Two of these parts hang under the ends of a battery gripper's top plate, and each is the head of a welded frame that guides the moving jaw. From the middle of its length, the 15.88 mm top plate has clearance holes for M8 × 25 screws at −155, −35 and 85 mm, in pairs 22 mm apart; two steel ribs 12.7 mm thick and 48.8 mm wide are welded on below at ±29 mm, and steel caps 9.53 mm thick close the ends, 352 mm apart over all. When the jaws grip, one rib pulls and the other pushes with about 4.3 kN, on a line 108 mm to the side, so the part is twisted between them; 600 are needed a year.

The load is mainly torsion, 4.3 kN × 0.108 m = 465 N m between the ribs. A closed section suits that best, and a bought one needs only sawing and tapping, so I take S235 box section.

- At 50.8 mm square it is 1 mm a side wider than the ribs. But its corners are rounded to 9.5 mm, so only 31.8 mm of the lower wall is flat, and a rib with a straight upper edge leaves gaps that grow to 5.3 mm at its two sides, where bending loads its welds most. So I ask the ribs' designer for upper edges that rise 5.3 mm at both sides and follow the 9.5 mm corners. With these the ribs meet the section across their full 48.8 mm, and the section itself stays plain.
- The wall is 7.94 mm. The shear stress is 465,000 / (2 × 42.9² × 7.94) = 16 MPa, so torsion alone would allow a thinner one.
- The screws decide the wall. It gives an M8 thread one diameter of depth, so no nuts have to be held inside a closed tube. An M8 × 25 screw goes 9 mm past the top plate and fills it.
- The length is 333 mm, which with both caps makes 352 mm.
- The six threads go through the upper wall only.

The model, in build123d:

```python
"""Beam. It runs along z from one sawn end at z = 0, so the middle of its length is at z = 166.47; +y is up, toward the top plate, which is called the spine here."""

from typing import NamedTuple
from build123d import *

PITCH = {3: 0.5, 4: 0.7, 5: 0.8, 6: 1, 8: 1.25, 10: 1.5, 12: 1.75, 16: 2, 20: 2.5, 24: 3}
TAP_DRILL = {3: 2.5, 4: 3.3, 5: 4.2, 6: 5, 8: 6.8, 10: 8.5, 12: 10.2, 16: 14, 20: 17.5, 24: 21}
LEAD = 0.6  # lead-in chamfer
RIM_BREAK, RIM_TIP = 1, 2  # the chamfer between a milled face and the cast skin, and the depth of the tool's tip beside it
REAMING = 0.2  # what a small reamer takes, on the diameter
BEAM_W = 50.8
BEAM_L = 352
BEAM_BAR, BEAM_CAP_T, BEAM_BOLTS = (BEAM_W, BEAM_W, 7.938, 9.5), 9.53, [(x, y) for x in (-155, -35, 85) for y in (-11, 11)]
UP = (Align.CENTER, Align.CENTER, Align.MIN)
WAYS = {"+X": (1, 0, 0), "-X": (-1, 0, 0), "+Y": (0, 1, 0), "-Y": (0, -1, 0), "+Z": (0, 0, 1), "-Z": (0, 0, -1)}
CENTRE = ((0, 0),)


def spot(way, level, point=(0, 0)):
    """A place whose z looks along way, at that level; point gives the two other coordinates in the order x, y, z."""
    origin = list(point)
    origin.insert("XYZ".index(way[1]), level)
    return Plane(tuple(origin), (0, 1, 0) if way[1] == "X" else (1, 0, 0), WAYS[way]).location


def at(way, level, points=CENTRE):
    return [spot(way, level, p) for p in points]


def outline(points, radius=0, plane=Plane.XY):
    """A polygon; radius rounds all its corners, or is a list with one radius a corner."""
    radii = radius if isinstance(radius, (list, tuple)) else [radius] * len(points)
    if sum(a[0] * b[1] - a[1] * b[0] for a, b in zip(points, [*points[1:], points[0]])) < 0:
        points, radii = points[::-1], radii[::-1]
    with BuildSketch(plane) as sketch:
        Polygon(*points, align=None)
        for point, r in zip(points, radii):
            if r:
                fillet(sketch.vertices().sort_by_distance((*point, 0))[0], r)
    return sketch.sketch


def half_section(points, radius=0):
    """(radius, z) points of a round piece."""
    return outline(points, radius, Plane.XZ)


class Holes(NamedTuple):
    """Holes that are drilled from the face at level, which looks along way. kind: through, open (through, with both mouths countersunk), ream, dowel (reamed blind), tap (blind) or tap through; d is a thread's size."""

    what: str
    way: str
    level: float
    points: list
    d: float
    depth: float
    kind: str = "through"
    pitch: float = 0  # if it is a fine one


class Seat(NamedTuple):
    """A round face or bore that is milled down to level from the side way. A fit has a finished wall and a lead-in at its mouth, depth over the level."""

    what: str
    way: str
    level: float
    points: list
    d: float
    depth: float
    fit: bool = False


class Flat(NamedTuple):
    """A face that is milled right across; with a corner radius, a closed pocket."""

    what: str
    way: str
    level: float
    point: tuple
    size: tuple
    depth: float
    radius: float = 0


class Slot(NamedTuple):
    """A slot of width d that is milled from the face at level; its length lies at angle."""

    what: str
    way: str
    level: float
    points: list
    d: float
    depth: float
    length: float
    angle: float


class Rim(NamedTuple):
    """The edge of a milled face at level, which is chamfered: round a boss of diameter d, or else straight from the point to end, with the metal on its right."""

    what: str
    way: str
    level: float
    points: list
    d: float = 0
    end: tuple = ()


class Spigot(NamedTuple):
    """A joint face at level, round a pilot of diameter d."""

    what: str
    way: str
    level: float
    points: list
    d: float
    depth: float
    outside: float


class Back(NamedTuple):
    """The back of a flange, which a side cutter faces in to diameter d, from the side way; it goes span degrees to each hand."""

    what: str
    way: str
    level: float
    points: list
    d: float
    depth: float
    cutter: float
    span: float = 180


def beside_rim(rim):
    """The ends of the chamfer's deepest line, seen from the start of a straight rim."""
    run = (places(rim)[0].inverse() * spot(rim.way, rim.level, rim.end)).position
    left = Vector(-run.Y, run.X).normalized() * (RIM_TIP - RIM_BREAK)
    return left, left + run


def cutter(feature):
    """The room that one feature takes out, about its own z."""
    with BuildPart() as room:
        if isinstance(feature, Spigot):
            r, h = feature.d / 2, feature.depth
            revolve(half_section([(r, 0), (feature.outside / 2, 0), (feature.outside / 2, h + 9), (r - LEAD, h + 9), (r - LEAD, h), (r, h - LEAD)]), Axis.Z)
        elif isinstance(feature, Back):
            with BuildSketch():
                if feature.span < 180:
                    SlotArc(CenterArc((0, 0), (feature.d + feature.cutter) / 2, -feature.span, 2 * feature.span), feature.cutter)
                else:
                    Circle(feature.d / 2 + feature.cutter)
                    Circle(feature.d / 2, mode=Mode.SUBTRACT)
            extrude(amount=feature.depth, dir=(0, 0, -1))
        elif isinstance(feature, Flat):
            Box(*feature.size, feature.depth, align=UP)
            if feature.radius:
                fillet(room.edges().filter_by(Axis.Z), feature.radius)
        elif isinstance(feature, Slot):
            with BuildSketch():
                SlotOverall(feature.length, feature.d, rotation=feature.angle)
            extrude(amount=-feature.depth)
        elif isinstance(feature, Rim) and feature.d:
            r = feature.d / 2 + RIM_TIP - RIM_BREAK
            revolve(half_section([(r, -RIM_TIP), (r + 2 * RIM_TIP, RIM_TIP), (r - 2 * RIM_TIP, RIM_TIP)]), Axis.Z)
        elif isinstance(feature, Rim):
            start, end = beside_rim(feature)
            with BuildSketch(Plane.XY.offset(RIM_TIP)):
                SlotCenterPoint((start + end) / 2, end, 4 * RIM_TIP)
            extrude(amount=0.1 - 2 * RIM_TIP, taper=45)
        elif isinstance(feature, Seat):
            r, h = feature.d / 2, feature.depth
            wall = [(r, h - LEAD), (r + LEAD, h), (r + LEAD, h + 1), (0, h + 1)] if feature.fit else [(r, h), (0, h)]
            revolve(half_section([(0, 0), (r, 0), *wall]), Axis.Z)
        elif feature.kind in ("tap", "dowel"):
            drill, more = (TAP_DRILL[feature.d], 3 * PITCH[feature.d]) if feature.kind == "tap" else (round(feature.d - REAMING, 1), 0.6)
            r, core, end = feature.d / 2, drill / 2, feature.depth + more
            revolve(half_section([(0, 0), (r, 0), (r, -feature.depth), (core, -feature.depth), (core, -end), (0, -end - 0.6 * core)]), Axis.Z)
        elif feature.kind == "open":
            r, h = feature.d / 2, feature.depth
            revolve(half_section([(0, 1), (r + RIM_BREAK + 1, 1), (r, -RIM_BREAK), (r, RIM_BREAK - h), (r + RIM_BREAK + 1, -h - 1), (0, -h - 1)]), Axis.Z)
        else:
            Cylinder(feature.d / 2, feature.depth, align=(Align.CENTER, Align.CENTER, Align.MAX))
    return room.part


def places(feature):
    return at(feature.way, feature.level, [feature.point] if isinstance(feature, Flat) else feature.points)


def machine(features, frame=Location()):
    """Takes the features out of the part that is being built, in their order; slanted ones are given in a frame of their own."""
    for feature in features:
        room = cutter(feature)
        with Locations(*(frame * place for place in places(feature))):
            add(room, mode=Mode.SUBTRACT)


def rectangle(width, height, radius=0, centre=(0, 0), windows=(), holes=()):
    """windows are (width, height, radius, places), holes are (diameter, places)."""
    with BuildSketch() as face:
        with Locations(centre):
            RectangleRounded(width, height, radius) if radius else Rectangle(width, height)
        for w, h, r, points in windows:
            with Locations(*points):
                RectangleRounded(w, h, r, mode=Mode.SUBTRACT)
        for d, points in holes:
            with Locations(*points):
                Circle(d / 2, mode=Mode.SUBTRACT)
    return face.sketch


def box_section(width, height, wall, radius):
    return rectangle(width, height, radius, windows=[(width - 2 * wall, height - 2 * wall, radius - wall, CENTRE)])


BEAM_TUBE_L = BEAM_L - 2 * BEAM_CAP_T
BEAM_HOLES = [Holes("spine", "+Y", BEAM_W / 2, [(y, BEAM_TUBE_L / 2 + x) for x, y in BEAM_BOLTS], 8, BEAM_BAR[2], "tap through")]
face = box_section(*BEAM_BAR)
thickness = BEAM_TUBE_L
features = BEAM_HOLES

with BuildPart() as piece:
    extrude(face, amount=thickness)
    machine(features)

result = piece.part
```
